A robot's lifting shaft needs an end stop for its upward travel, placed just above the tool.

- Shaft: 20 mm h7, hardened, with ball grooves. The stop's lower face sits 30 mm above the shaft's end, and its upper face at most 42 mm.
- It meets the flat underside of a pulley hub, 44 mm across with a 20.6 mm bore and six 7.5 mm screw recesses on a 30 circle.
- The lift drive can press it there with 380 N.
- It must be removable and adjustable with the shaft in place, without marking the shaft.
- A cover with a 46.5 mm round mouth is drawn down over it for service, so everything, screw included, must pass.
- It turns with the shaft, at up to 300 rpm.

Yearly need: 3,000. The air is dry.

A slit clamp ring holds on a hardened shaft without marking it and moves when one screw is loosened. It is turned from C45 steel, slit 1.5 mm wide and nickel plated.

The ring is 40 mm across and 10 mm high. Its M4 screw crosses the slit 15 mm from the axis, which leaves 2.75 mm between the clearance hole and the bore. The head sits in a pocket 8 mm from the slit's middle. Its farthest corner is at √(18.5² + 12²) = 22 mm, inside the cover mouth's 23.25 mm radius.

With 3 kN in the screw and a friction of 0.12, the ring's two sides hold at least 2 x 0.12 x 3,000 = 720 N against the drive's 380 N.

The flat top meets the hub between its screw recesses, except at the slit.

CAD program (FreeCAD, mm):

```python
"""Lower collar. z = 0 is its lower face, 30 above the shaft's end, and z points up to the hub."""

import FreeCAD as App
import Part
from FreeCAD import Vector

CLEARANCE = {3: 3.4, 4: 4.5, 5: 5.5, 6: 6.6, 8: 9.0}
CAP_HEAD = {3: 5.5, 4: 7, 5: 8.5, 6: 10, 8: 13}
LEAD_IN = 0.5
SHAFT_DIAMETER = 20
COLLAR_HEIGHT, COLLAR_SLIT = 10, 1.5
LOWER_COLLAR = dict(diameter=40, screw=4, at=15, seat=8)


def collar(diameter, screw, at, seat):
    r = diameter / 2
    middle = COLLAR_HEIGHT / 2

    clamp = Part.makeCylinder(r, COLLAR_HEIGHT).cut(Part.makeCylinder(SHAFT_DIAMETER / 2, COLLAR_HEIGHT))
    rims = [e for e in clamp.Edges if isinstance(e.Curve, Part.Circle)]
    clamp = clamp.makeChamfer(LEAD_IN, rims)

    slit = Part.makeBox(diameter, COLLAR_SLIT, COLLAR_HEIGHT, Vector(0, -COLLAR_SLIT / 2, 0))
    clamp = clamp.cut(slit)

    # Threaded hole on the -y side of the slit, clearance hole on the +y side
    start = Vector(at, 0, middle)
    clamp = clamp.cut(Part.makeCylinder(screw / 2, r, start, Vector(0, -1, 0)))
    clamp = clamp.cut(Part.makeCylinder(CLEARANCE[screw] / 2, r, start, Vector(0, 1, 0)))

    # Seat for the screw's head, open to the outside
    w = (CAP_HEAD[screw] + 0.5) / 2
    p1 = Vector(at + r, seat, middle + w)
    p2 = Vector(at, seat, middle + w)
    p3 = Vector(at, seat, middle - w)
    p4 = Vector(at + r, seat, middle - w)
    outline = Part.Wire([
        Part.LineSegment(p1, p2).toShape(),
        Part.Arc(p2, Vector(at - w, seat, middle), p3).toShape(),
        Part.LineSegment(p3, p4).toShape(),
        Part.LineSegment(p4, p1).toShape(),
    ])
    return clamp.cut(Part.Face(outline).extrude(Vector(0, r, 0)))


result = collar(**LOWER_COLLAR)
Part.show(result)
```
